On a robot's lower arm, the motor harness runs in plastic clamps, and a corrugated conduit swings past just outside it. A part is needed between the two, so that the conduit can't rub the harness or catch on the clamps.

Datum: the midpoint of four cast posts, on the plane of their ends; x across the arm, z along it.

- The posts are about 20 mm across and stand at x ±61, z ±100. Each is tapped M6, 15 mm deep.
- Two clamps lie beneath, between x −37 and 29. One covers z −79 to −49, the other z 51 to 81. Their tops are 4 mm below the datum plane.
- The conduit's near side passes 20 mm above the plane.
- Knocks and leaning: 100 N.
- Coolant and swarf; the conduit may swing in and slide on it.
- Yearly need: 3,000.

Nothing here calls for a third dimension: the posts already hold a flat plate 4 mm above the clamps.

It measures 160 × 250 mm, which covers both clamps and reaches 19 and 25 mm past the screw holes. The corners have an 18 mm radius, so that a conduit sliding over them doesn't snag.

I use 3.04 mm S235. With 100 N in the middle of the 200 mm span, the bending is 5 N m and the stress about 20 MPa, so stiffness and dents matter more than strength. Plate and M6 heads together stand 9 mm high, which leaves 11 mm to the conduit.

Laser cutting makes outline and holes in one go. Tumbling then rounds the edges, and powder coating gives the conduit a smooth surface to slide on.

CAD program (FreeCAD, mm):

```python
"""Harness plate. It lies on the posts' ends at z = 0, and z points out to the conduit; the brief's z, along the arm, is -y here."""

import FreeCAD as App
import Part
from FreeCAD import Vector


def grid(xs, ys):
    return [Vector(x, y, 0) for x in xs for y in ys]


SHEET = 3.04
WIDE, HIGH, CORNER = 160, 250, 18
BOLT_SIZE = 6
BOLT_PLACES = grid((-61, 61), (-100, 100))
CLEARANCE = {3: 3.4, 4: 4.5, 5: 5.5, 6: 6.6, 8: 9, 10: 11, 12: 13.5, 16: 17.5, 20: 24}

plate = Part.makeBox(WIDE, HIGH, SHEET, Vector(-WIDE / 2, -HIGH / 2, 0))
corners = [e for e in plate.Edges if abs(e.Vertexes[0].Z - e.Vertexes[-1].Z) > SHEET / 2]
plate = plate.makeFillet(CORNER, corners)

holes = [Part.makeCylinder(CLEARANCE[BOLT_SIZE] / 2, SHEET + 2, p - Vector(0, 0, 1)) for p in BOLT_PLACES]

result = plate.cut(holes)
Part.show(result)
```
